Hollow motor shaft for a robot joint. z = 0 is the motor side of the front bearing; plus is toward the brake. On it sit:

- lip seal for 28 mm, -57.5 to -53.5
- gear's wave generator, bore 30, -52.5 to -28.5, two opposed set screws
- lip seal for 32 mm, -11.5 to -7.5
- bearings 35 × 47 × 7, from -7 and from 42.5
- rotor, bore 38.5, 2.5 to 37.5, bonded
- brake washers, bore 28 with flats 26.9 apart, from 51.15; they must turn with the shaft
- circlip DIN 471 for 28 mm, outer face at 60.15, bearing 410 N
- encoder hub, bore 28, to 64.35, one M2.5 set screw on a flat

Inside runs a 20 mm cable tube, in a 17 × 23 × 4 bearing at 54.35 to 58.35.

Torque 4.1 Nm from the motor, 5.1 Nm from the brake; 2,020 rev/min. Grease at the gear end. 6,000 a year.

Torque is small; fits and seal tracks decide this part. C45 can be hardened locally, so the stretch from the nose to the front bearing is induction hardened to 52 HRC and ground for the two lips.

Diameters rise from both ends toward a 41 mm collar: 28, 30, 32 and 35 from the gear side, 28, 35 and 38.4 from the brake side. Each part therefore slides over the seats before its own without touching. The rotor stops against the collar, and the front bearing against a 38.5 mm step beside it.

The bore is 21 mm, which leaves 0.5 mm round the cable tube. At the brake end it opens to 23 mm for the tube's bearing, ground in one holding with the journals. The thinnest wall, under the circlip groove, is 1.75 mm, and the circlip's 410 N gives about 3 MPa there. Two flats 26.8 apart key the brake washers, and two more take the wave generator's set screws.

The nose has a polished lead-in for its seal, 1.5 mm long at 30° to the axis, down to 26.3 mm, which ends 0.5 mm short of the lip. The 28 mm lip looks toward the gear, so it meets the nose head-on and out of sight. On a plain 0.3 mm chamfer, 27.4 mm across at the tip, it could fold or be cut; grease would then creep along the bore toward the brake. The 32 mm lip goes on over a thin sleeve, slipped over the wave generator's seat and drawn off again.

The model, in OpenSCAD:

```openscad
// Large motor shaft. z = 0 is here the centre of the housing's side port, 23.5 on the brake side of the brief's datum; plus is toward the brake in both.

$fn = 96;
eps = 0.01;

SLIP = 0.04;
BOND = 0.06;
JOURNAL = 0.01;  // ground to k5 for the ball bearings
REGISTER = 0.01;  // ground to h5 for the wave generator's H6 bore: what centres it in its gear
LEAD = 0.3;
NOSE_LEAD_LENGTH = 1.5;  // polished: the output seal's lip meets the nose head-on
NOSE_LEAD_ANGLE = 30;
BEARING_WIDTH = 7;
SEAL_WIDTH = 4;
SPRING_HEIGHT = 1;
PILOT = 1.5;
LIP = 1;
REAR_LIP = 1.5;  // the rear plate's lip holds the wave washer clear of the turning thrust washer
SEAL_BOSS = 1;
// 67 series, below the encoder hub's set screw in the motor shaft
TUBE_BEARING_W = 4;
TUBE_BEARING_DEPTH = 10;
TUBE_BEARING_END_PLAY = 0.5;
TUBE_BEARING_FIT = 0.005;
TUBE_BEARING_RELIEF = 0.1;
THRUST_WASHER = 1;
KEY_FLAT = 0.6;
LINING = 0.85;
BRAKE_SHIM = 0.5;
HUB_FLOOR = 4.2;

// z runs along the joint's axis from the side port's centre toward the cap
out = 87;
flange_t = 9;
gear_l = 42;
cam_l = 14;
set_screw = 5;
stack = 35;
turns = 7;
shaft_d = 35;
tube_d = 20;
rear_t = 5;
nose_d = 28;
cam_seat = 30;
track_d = 32;
tube_bearing_d = 23;
star_seat = 28;
star_t = 2;
disc_fitted = 1.3;  // thin disc spring, fitted at half its travel or less
circlip_groove_d = 26.6;  // DIN 471
circlip_t = 1.5;

// Sizes that follow from the given ones
gear_face = flange_t - out;
gear_back = gear_face + gear_l;
cam_face = gear_face + 2;
seal_floor = gear_face + SEAL_BOSS - SEAL_WIDTH;
shaft_start = seal_floor + 0.8;
cam_back = cam_face + cam_l + 2 * set_screw;
front_bearing = gear_back + LIP + SEAL_WIDTH + 0.5;
stack_from = front_bearing + BEARING_WIDTH + 2.5;
stack_to = stack_from + stack;
deck = stack_to + turns + PILOT + 1;
plate_top = deck + rear_t;
rear_bearing = plate_top - REAR_LIP - SPRING_HEIGHT - BEARING_WIDTH;
star_z = plate_top + 1;
washer_z = star_z - LINING - THRUST_WASHER;
spring_z = star_z + star_t + LINING + THRUST_WASHER;
shim_z = spring_z + disc_fitted;
circlip_z = shim_z + BRAKE_SHIM;
hub_z = circlip_z + circlip_t;
shaft_end = hub_z + HUB_FLOOR;
tube_bearing_z = shaft_end - TUBE_BEARING_DEPTH;
rotor_seat = shaft_d + 3.5;
key_flat = star_seat / 2 - KEY_FLAT;
shaft_flat = cam_seat / 2 - 0.7;

// Diameter, from and to: output seal, wave generator, shaft seal, bearing, collar, rotor, bearing, brake and encoder hub.
// Each part passes the seats before its own without touching.
journal = shaft_d + JOURNAL;
inboard = front_bearing + BEARING_WIDTH;
shaft_steps = [
    [nose_d, shaft_start, cam_face],
    [cam_seat - REGISTER, cam_face, cam_back],
    [track_d, cam_back, front_bearing],
    [journal, front_bearing, inboard],
    [rotor_seat, inboard, inboard + 1],
    [rotor_seat + 2.5, inboard + 1, stack_from],
    [rotor_seat - BOND, stack_from, rear_bearing],
    [journal, rear_bearing, washer_z],
    [star_seat - SLIP, washer_z, shaft_end]
];

// The tube bearing's seat is ground in one holding with the journals, and the bearing's outer ring floats in it.
seat_r = (tube_bearing_d + TUBE_BEARING_FIT) / 2;
seat_floor = tube_bearing_z - TUBE_BEARING_END_PLAY;
seat_top = tube_bearing_z + TUBE_BEARING_W + TUBE_BEARING_END_PLAY;

// An outline in which a corner [u, v, c] has a chamfer of c.
function broken(points) =
    let (n = len(points))
    [for (i = [0 : n - 1])
        let (p = points[i], corner = [p[0], p[1]])
        each (len(p) < 3 ? [corner] :
            [for (j = [i + n - 1, i + 1])
                let (q = points[j % n], way = [q[0], q[1]] - corner)
                corner + way * p[2] / norm(way)])];

// From the nose to the front bearing, both seal tracks included, it is induction hardened to 52 HRC and then plunge ground.
module motor_shaft_section() {
    bore = tube_d / 2 + 0.5;
    mouth = (tube_bearing_d + TUBE_BEARING_RELIEF) / 2;
    nose = nose_d / 2;
    tip = nose - NOSE_LEAD_LENGTH * tan(NOSE_LEAD_ANGLE);
    outside = [for (step = shaft_steps)
        let (r = step[0] / 2, a = step[1], b = step[2])
        each (b <= stack_from ? [[r, a, LEAD], [r, b]] : [[r, a], [r, b, 0.2]])];

    polygon(broken([
        [bore, shaft_start, LEAD],
        [tip, shaft_start],
        [nose, shaft_start + NOSE_LEAD_LENGTH],
        for (i = [1 : len(outside) - 1]) outside[i],
        [mouth, shaft_end, 0.2],
        [mouth, seat_top + 0.5],
        [seat_r, seat_top],
        [seat_r, seat_floor],
        [bore, seat_floor]
    ]));
}

module circlip_groove() {
    rotate_extrude()
        translate([circlip_groove_d / 2, circlip_z - 0.1])
            square([(shaft_d - circlip_groove_d) / 2, hub_z - circlip_z + 0.1]);
}

module flats(x, start, end) {
    for (angle = [0, 180])
        rotate(angle)
            translate([x, -shaft_d / 2, start])
                cube([2, shaft_d, end - start]);
}

difference() {
    rotate_extrude() motor_shaft_section();
    circlip_groove();
    flats(shaft_flat, cam_face - eps, cam_back - 0.5);  // flats for the set screws
    flats(key_flat, washer_z, shaft_end + eps);  // flats for the thrust washers and the encoder hub
}
```
